The pin rises from a vehicle's deck into a trolley's catch plate and tows it. Heights in mm above the floor, with the pin down.

- Catch plate made for a 30 mm pin, often entered off centre.
- Top level with the surrounding flange at 282; stroke 40 up.
- Guide: oil-free bronze bush for 30 mm, from 224 to 274.
- A 6 mm plate with a 25 mm hole, upper face at 184, must be fixed to the pin. A roller presses it down, 30 mm off the axis, with up to 600 N.
- A 17 mm coil spring lifts the pin with 66 to 95 N. It stands on a seat at 170.5 and is 97.5 long with the pin down; there is no room for it beside the pin.
- Side load at the top: 700 N, with the pin up.
- Floor dust, hundreds of strokes a day.
- 200 a year.

Sliding in bronze and scraping on trolley plates both ask for a hard, smooth surface over a tough core. So the pin is turned from 42CrMo4, induction-hardened and ground to 29.97 mm.

The spring has to go inside. A bore of 18 mm, 95 mm deep, takes it and leaves 14 mm of solid metal at the top. With the pin up, 700 N acts about 46 mm above the bush; on the 30/18 mm ring that makes some 14 MPa, so the bore costs no needed strength.

At the foot a neck is ground to 25.04 mm, which presses the plate on tight, up to a shoulder. A slightly smaller lead starts it straight. Below the plate a 1.3 mm groove takes a circlip, so the roller's 600 N never relies on the press alone. The wall there is still about 3 mm.

The top edge has a 1.5 mm chamfer to find the catch plate.

CAD program (CadQuery, mm):

```python
"""Tow pin."""

import cadquery as cq

WALL = 6
PIN_D = 30
PIN_L = 109
PIN_TOP = 282
PIN_FOOT = PIN_TOP - PIN_L
PIN_NECK = 25
PIN_NECK_L = 11
PIN_PRESS = 0.04
PIN_BORE = 18
PIN_BORE_L = 95
PIN_PLATE_TOP = PIN_FOOT + PIN_NECK_L
PIN_GROOVE = PIN_PLATE_TOP - WALL


d, neck, lead, groove = PIN_D - 0.03, PIN_NECK + PIN_PRESS, PIN_NECK - 0.05, PIN_GROOVE  # the plate is pressed on up to the shoulder
pin = (
    cq.Workplane("XY", origin=(0, 0, PIN_FOOT))
    .circle(lead / 2).extrude(groove - 1.3 - PIN_FOOT)
    .faces("<Z").edges().chamfer(0.6)
    .faces(">Z").workplane().circle(23.9 / 2).extrude(1.3)
    .faces(">Z").workplane().circle(neck / 2).extrude(PIN_PLATE_TOP - groove)
    .faces(">Z").workplane().circle(d / 2).extrude(PIN_TOP - PIN_PLATE_TOP)
    .faces(">Z").edges().chamfer(1.5)
    .faces("<Z").workplane().hole(PIN_BORE, PIN_BORE_L)
    .faces("<Z").edges(cq.selectors.RadiusNthSelector(0)).chamfer(0.5)
)

result = pin
```
